A drone's arm tube, 30 mm across and up to 0.05 mm under, lies in an open saddle. Your piece closes over it and presses it down with 2 kN, so that the arm can't rock in flight.

Measure from the tube's axis and the line of the two screws. The saddle's flat floor is 0.5 mm above the axis. It runs from 6 mm inboard to 5 mm outboard of the screw line, with 3 mm radii where it meets a wall at each end. M3 threads, 7.5 mm deep, open in that floor 18 mm either side of the axis. A plate lies 22 mm above the axis, with 3.2 mm holes over the screws for a key. There is 44 mm of width.

All the squeeze must go into the tube, none into the saddle. Fitters should not have to look which way round it goes. 1,200 a year; used outdoors.

If the cap touched the saddle, the screws would stop squeezing the tube. So its underside ends 2.5 mm above the axis, 2 mm clear of the floor. At 9 mm long and centred on its screws, its ends also pass over the saddle's 3 mm radii, either way round.

I mill it from 6061-T6: outline and half bore from one face, then the second face and the screw holes. The bore is 30.05 mm, to match the tube. The band over it is 2.5 mm thick and tops out at 17.5 mm, under the plate.

The ears reach 43 mm across and end 10 mm above the axis, so they are 7.5 mm thick and stay stiff under 1 kN each. A 2 mm radius joins them to the band. An M3 × 16 screw from there crosses 9.5 mm to the saddle's floor and finds 6.5 mm of thread.

The part in build123d (millimetres):

```python
"""Clamp cap. Y is up from the tube's axis; Z runs along it from one end face, so the screws' line lies at z = 4.5."""

from build123d import *

M3_CLEAR = 3.2
ARM_D = 30
SLIP = 0.05  # the tubes come ground, 0 to 0.05 under size
LUG_ROOT = 2
CLAMP_W = 43
CLAMP_RING = 35
CLAMP_SCREW_X = 18
CAP_L, CAP_GAP, CAP_EAR = 9, 2, 10  # the cap clears the saddle's roots either way round
SADDLE_Y = 0.5
SIDES = (1, -1)

with BuildPart() as cap:
    with BuildSketch() as outline:
        Circle(CLAMP_RING / 2)
        Rectangle(CLAMP_W, 2 * CAP_EAR)
        fillet([v for v in outline.vertices() if v.Y > 1 and abs(v.X) < CLAMP_RING / 2], LUG_ROOT)
        Circle((ARM_D + SLIP) / 2, mode=Mode.SUBTRACT)
        with Locations((0, SADDLE_Y + CAP_GAP)):
            Rectangle(CLAMP_W, CLAMP_RING, align=(Align.CENTER, Align.MAX), mode=Mode.SUBTRACT)
    extrude(amount=CAP_L)
    with Locations([Location((side * CLAMP_SCREW_X, CAP_EAR, CAP_L / 2), (-90, 0, 0)) for side in SIDES]):
        Hole(M3_CLEAR / 2)

result = cap.part
```
